- Job: the swinging member of a robot's slewing stop. It hangs under the turning column. A fixed post on the base pushes it aside onto a buffer, from either direction, so that the robot can turn a little more than once round.
- Datum: the pivot, a horizontal 20 mm pin in a fork 42 mm wide.
- Post: its top is 138 mm below the pivot.
- Buffers: one each side, 60 mm across. Each axis meets a line through the pivot, 47° from vertical, at 135 mm from the pivot. The free face stands 9.6 mm outside that line.
- After the buffer has folded, the part rests at 59° and must still catch the post.
- Load: 260 kN from the buffer, in a rare crash.
- Free depth below the pivot: 330 mm. Free height above it, up to the column: 32 mm.
- It must fall back by its own weight.
- 800 a year.

The stop must not slip over the post at 59°. A bar with round ends, 270 mm between their centres and 60 mm wide, then reaches 270 × cos 59° + 30 = 169 mm down, which is 31 mm below the post's top.

At that angle the post pushes about 218 mm from the pivot, with 260 × 135 / 218 = 161 kN. The bar bends with 161 × 83 mm = 13.4 kN m. A section 40 mm thick and 60 mm wide has a modulus of 24,000 mm³, so the stress is about 560 N/mm². Structural steel would yield, so it is 42CrMo4, which must be quenched and tempered.

The thickness of 40 mm leaves 2 mm of play in the fork, and the hole is 20.5 mm on the 20 mm pin, so it swings freely. Both sides are alike because it is struck from both. The outline is milled, the hole drilled and the piece blackened.

The part in build123d (millimetres):

```python
"""Trailing stop, drawn lying flat: the pivot's axis is z, x runs down the hanging part, and the thickness goes from z = 0 to 40."""

from collections import namedtuple
from functools import cache
from build123d import *

STOCK = 3
LEAD_IN = 0.8
PAWL_LENGTH = 270
PAWL_W = 60
PAWL_T = 40
PAWL_PIN = 20
Drilled = namedtuple("Drilled", "at d depth tap pitch ream", defaults=(0, 0, False))
Milled = namedtuple("Milled", "at w h r depth rise fit", defaults=(0, STOCK + 2, False))


def turned(profile):
    """A solid of revolution about z through the points (r, z); a third number rounds that corner."""
    with BuildPart() as solid:
        with BuildSketch(Plane.XZ) as half:
            Polygon(*[p[:2] for p in profile], align=None)
            for r, z, radius in [p for p in profile if len(p) > 2]:
                fillet(half.vertices().sort_by_distance((r, z, 0))[0], radius)
        revolve(axis=Axis.Z)
    return solid.part.solid()


def slab(w, h, r, z0, z1, taper=0):
    """A block with round corners from z0 to z1, which narrows on the way by `taper`."""
    with BuildPart() as block:
        with BuildSketch(Plane.XY.offset(z0)):
            SlotOverall(w, h) if h == 2 * r else RectangleRounded(w, h, r) if r else Rectangle(w, h)
        extrude(amount=z1 - z0, taper=taper)
    return block.part.solid()


@cache
def drill_shape(d, depth, tap, pitch):
    r = (d - pitch) / 2
    thread = [(d / 2, 0.5), (d / 2, -tap), (r, -tap)] if tap else [(r, 0.5)]
    return turned([(0, 0.5), *thread, (r, -depth), (0, -depth - 0.6 * r)])


def mill_shape(cut):
    if cut.w != 2 * cut.r:
        return slab(cut.w, cut.h, cut.r, -cut.depth, cut.rise)
    mouth = [(cut.r, -LEAD_IN), (cut.r + LEAD_IN + cut.rise, cut.rise)] if cut.fit else [(cut.r, cut.rise)]
    return turned([(0, -cut.depth), (cut.r, -cut.depth), *mouth, (0, cut.rise)])


def machine(features):
    """Takes milled faces and drilled holes out of the piece that is being built."""
    for cut in [f for f in features if isinstance(f, Milled)]:
        add(cut.at * mill_shape(cut), mode=Mode.SUBTRACT, clean=False)
    if holes := [f.at * drill_shape(*f[1:5]) for f in features if isinstance(f, Drilled)]:
        add(holes, mode=Mode.SUBTRACT, clean=False)


PAWL_CUTS = [Drilled(Pos(0, 0, PAWL_T), PAWL_PIN + 0.5, PAWL_T + 3)]

with BuildPart() as pawl:
    with BuildSketch():
        with Locations((PAWL_LENGTH / 2, 0)):
            SlotCenterToCenter(PAWL_LENGTH, PAWL_W)
    extrude(amount=PAWL_T)
    machine(PAWL_CUTS)

result = pawl.part
```
